- Joins the slew bearing housing of a lifting arm to the top of its column.
- Datum: slew axis, and the column's top face as z = 0.
- Column: eight 17.5 mm holes on a 280 mm circle, at 22.5° and every 45° from there, for M16 screws with 30 mm washers.
- Housing: a 210 mm spigot passes through this part and stands 6 mm out below, into the column's recess. Above, the housing is 216 mm across and rests on this part. The two become one piece.
- Four upright ribs, 10 mm thick, stand on top at 0°, 90°, 180° and 270°, out to a radius of 150 mm.
- Tilting moment: 7.6 kN m from any side.
- The slew axis must be adjustable to vertical on site.
- Indoors, painted; 60 a year.

The moment sets the bolt load: 4 x 7,600 / (8 x 0.28) = 13.6 kN on the worst M16, which it carries easily. The plate must pass that on to the housing without dishing, so I use 25 mm S235.

It is a laser-cut ring, 330 mm across. That leaves 16 mm outside the holes and 10 mm outside the washers. The bore is 210.2 mm, 0.2 over the spigot. A laser can't hold that in 25 mm plate, so the bore is cut undersize and turned. 1 mm chamfers break its upper edge and both edges of the rim.

The eight 17.5 mm holes are drilled after the housing is welded in, so weld shrinkage can't shift the pattern. They lie midway between the ribs and the diagonals, which leaves the diagonals free. There I put four M16 threads on the same circle. Jacking screws in them push on the column's face and tilt the housing until the axis is upright. That opens a gap under the plate, so slotted steel shims must fill it at each of the eight M16 screws before these are tightened. Without shims they would bend the plate down again and press the jacking screws' tips into the column.

CAD program (CadQuery, mm):

```python
"""Pedestal flange."""

from math import cos, radians, sin
import cadquery as cq

CLEAR = {4: 4.5, 5: 5.5, 6: 6.6, 8: 9, 10: 11, 12: 13.5, 16: 17.5, 20: 24}
LEAD_IN = 1
SPIGOT_PLAY = 0.2
FLANGE_D = 330
FLANGE_T = 25
FLANGE_BOLTS = 140
PILOT_D = 210
EIGHT = [22.5 + 45 * k for k in range(8)]
DIAGONALS = [45, 135, 225, 315]


def ring(radius, angles):
    return [(radius * cos(radians(a)), radius * sin(radians(a))) for a in angles]


part = (
    cq.Workplane("XY")
    .circle(FLANGE_D / 2)
    .circle((PILOT_D + SPIGOT_PLAY) / 2)
    .extrude(FLANGE_T)
)
outer_bottom = part.faces("<Z").edges(cq.selectors.RadiusNthSelector(-1))
part = part.faces(">Z").edges().add(outer_bottom).chamfer(LEAD_IN)

result = (
    part.faces(">Z")
    .workplane(origin=(0, 0, FLANGE_T))
    .pushPoints(ring(FLANGE_BOLTS, EIGHT))
    .hole(CLEAR[16])
    .pushPoints(ring(FLANGE_BOLTS, DIAGONALS))
    .hole(16)  # jacking screws level the slew axis
)
```
